On a drone's pod, this piece closes an open frame 82 mm wide and, with its end cover, 144 mm long and bears a motor that pulls with up to 212 N and twists with 11.4 N m. The motor must lean 3 degrees about the arm's axis, which runs along the frame. Its foot is 66 mm across, with four M5 threads on a 50 mm circle, at 45 degrees to the arm, and four 13 mm air openings between them on the same circle. Three 4 mm leads pass from motor to pod. The frame has four M4 threads for this piece, 63 mm from the centre either way along the arm and 34 mm to each side of it. A 4 mm pin stands on the frame 63 mm from the centre, toward the body, and 20 mm to one side of the arm or the other; it tells which way the motor leans. One design must serve both cases, 600 a year.

A flat lid with a slanted seat does both jobs in one piece. The lid is 144 x 88 x 3 mm, milled from 6061-T6, with four M4 screws near its corners. In the middle stands a 70 mm boss, cut off at 3 degrees, so the motor's foot lies flat on metal. Its centre is 8 mm above the lid's underside.

The M5 holes stand square to the slanted face, and their heads seat 5.5 mm under it, so all four screws grip alike. Four 16 mm openings line up with the motor's own; one also passes the leads. A 24 mm hole goes through the centre, under the motor's shaft.

One pin hole lies at each end, both on the same side of the arm. Turned half round, the plate fits the other kind of pod, but on any one pod it goes on with only one lean.

CAD program (build123d, mm):

```python
"""Motor plate. Closes the pod above or below. The motor stands on a canted boss, whose openings line up with its vents."""

from math import cos, radians, sin
from build123d import *

CLEAR = {3: 3.4, 4: 4.5, 5: 5.5, 6: 6.6, 8: 9, 10: 11}  # clearance holes, ISO 273
SPOT = {3: 6.5, 4: 8, 5: 10}  # spot faces under cap screws
DOWEL_D = 4
POD_L = 144
PLATE_SCREWS = [(x, y) for x in (-63, 63) for y in (-34, 34)]
PLATE_DOWEL = (63, 20)
MOTOR_PLATE_W, MOTOR_PLATE_T, BOSS_D, BOSS_H, CANT = 88, 3, 70, 8, 3
MOTOR_PCD, MOTOR_GRIP, VENT_R, VENT_D, SHAFT_HOLE = 50, 5.5, 24, 16, 24


def sind(a):
    return sin(radians(a))


def cosd(a):
    return cos(radians(a))


def polar(r, count, start=0):
    return [(r * cosd(start + k * 360 / count), r * sind(start + k * 360 / count)) for k in range(count)]


def at(point, z=(0, 0, 1), x=None):
    """A place with its z along a direction."""
    return Location(Plane(point, x_dir=x, z_dir=z))


Z = Vector(0, 0, 1)
CUT = Mode.SUBTRACT


def rod(points, along, d, length, mode=Mode.ADD):
    """Round bosses, or holes, that run from each point along a direction."""
    with Locations(*[at(p, along) for p in points]):
        Cylinder(d / 2, length, align=(Align.CENTER, Align.CENTER, Align.MIN), mode=mode)


def holes(points, along, d, depth):
    rod(points, along, d, depth, CUT)


def rounded(w, h, r, plane=Plane.XY):
    with BuildSketch(plane) as sketch:
        RectangleRounded(w, h, r)
    return sketch.sketch


MOTOR_SEAT = Location((0, 0, BOSS_H), (-CANT, 0, 0))
PLATE_KEYS = [(s * PLATE_DOWEL[0], PLATE_DOWEL[1]) for s in (1, -1)]

seat = Plane(MOTOR_SEAT)
with BuildPart() as part:
    extrude(rounded(POD_L, MOTOR_PLATE_W, 3), MOTOR_PLATE_T)
    rod([(0, 0, 0)], Z, BOSS_D, 2 * BOSS_H)
    split(bisect_by=seat, keep=Keep.BOTTOM)
    holes(PLATE_SCREWS, Z, CLEAR[4], MOTOR_PLATE_T)
    holes(PLATE_KEYS, Z, DOWEL_D + 0.1, MOTOR_PLATE_T)
    holes(polar(VENT_R, 4), Z, VENT_D, 2 * BOSS_H)
    holes([(0, 0)], Z, SHAFT_HOLE, 2 * BOSS_H)
    bolts = [seat.from_local_coords((x, y, -MOTOR_GRIP)) for x, y in polar(MOTOR_PCD / 2, 4, 45)]
    holes(bolts, seat.z_dir, CLEAR[5], BOSS_H)
    holes(bolts, -seat.z_dir, SPOT[5], BOSS_H)

result = part.part
```
